Please design the work surface of a clean-air cabinet in which lab staff set up PCR reactions, seated.

It lies on four steel tubes that run from side to side, each 25 mm wide and 50 mm high. Depths are from the front face of the first tube: the tubes begin at 0, 185, 370 and 557.5 mm, and the rear wall stands at 582.5 mm. The side walls are 1290 mm apart, and their sills lie 1.5 mm above the tubes; the surface should be flush with them. The first tube has three 3.3 mm pilot holes in the middle of its underside, at the centre and 500 mm to each side.

A sliding window's seal lands 7 to 12 mm behind the datum and needs a flat face there. Forearms rest on the front edge, which may stand out 17 mm at most.

The load is 500 N, including a 40 kg instrument on four feet. Spills, 70% ethanol and UV-C reach the surface. We build 300 a year.

Spills and ethanol call for a bare surface with no coating to wear, so this is 304 sheet, laser cut, folded and passivated. It is 1.5 mm thick, which brings it flush with the sills.

The tubes leave gaps of about 160 mm. One instrument foot brings about 100 N. If a strip as wide as the gap carries it, the stress is 100 x 160 / 4 / (160 x 1.5² / 6) = 67 MPa, against a yield of about 210 MPa. Very small feet load less sheet and need a test.

At 1289 mm wide it has 0.5 mm of room at each side, and the same at the rear. A bead of silicone closes these gaps after fitting, so that spills stay on top. The front edge is rounded to 10 mm for the forearms, and the flat begins ahead of the seal's line. The apron drops 53 mm, the tube plus two sheet thicknesses, and turns back 40 mm under the first tube. The three 5.5 mm screw holes are in that hidden flange, so the top has no hole where liquid could collect.

The part in OpenSCAD (millimetres):

```openscad
// Worktop. x = 0 is its middle; y = 0 lies 7.5 mm ahead of the first tube's front face,
// and y runs to the rear; z = 0 is the top surface.

$fn = 96;

WIDTH = 1460;
SHEET = 1.5;  // casing sheet
BEND = 1.5;   // inside radius
CORNER = SHEET + BEND;
CLEAR = 5.5;
POST_W = 85;
INNER = WIDTH / 2 - POST_W;
REAR_Y = 590;
BEARER = [25, 50];
BEARER_Y = [20, 205, 390, REAR_Y - BEARER[0] / 2];  // the last one also holds the foot of the rear wall
APRON_Y = -8;
APRON_R = 10;
APRON_SCREWS = [-500, 0, 500];

low = -SHEET - BEARER[1] - SHEET;

function arc(centre, r, from, to, steps = $fn / 4) =
    [for (i = [0:steps])
        let (a = from + (to - from) * i / steps)
        centre + r * [cos(a), sin(a)]];

// Section of bent sheet: the top, the apron and the lip under the bearer.
module section(t = SHEET) {
    apron = [APRON_Y + APRON_R, -APRON_R];
    lip = [APRON_Y + CORNER, low + CORNER];
    rear = REAR_Y - 0.5;
    lip_end = BEARER_Y[0] + 12;

    polygon(concat(
        [[rear, 0]],
        arc(apron, APRON_R, 90, 180),
        arc(lip, CORNER, 180, 270),
        [[lip_end, low], [lip_end, low + t]],
        arc(lip, CORNER - t, 270, 180),
        arc(apron, APRON_R - t, 180, 90),
        [[rear, -t]]
    ));
}

// Round holes through the sheet that lies at height z.
module holes(places, d, z = 0, depth = 2 * CORNER) {
    for (p = places)
        translate([p[0], p[1], z])
            cylinder(d = d, h = depth, center = true);
}

difference() {
    rotate([90, 0, 90])
        linear_extrude(height = 2 * (INNER - 0.5), center = true)
            section();
    holes([for (x = APRON_SCREWS) [x, BEARER_Y[0]]], CLEAR, low);
}
```
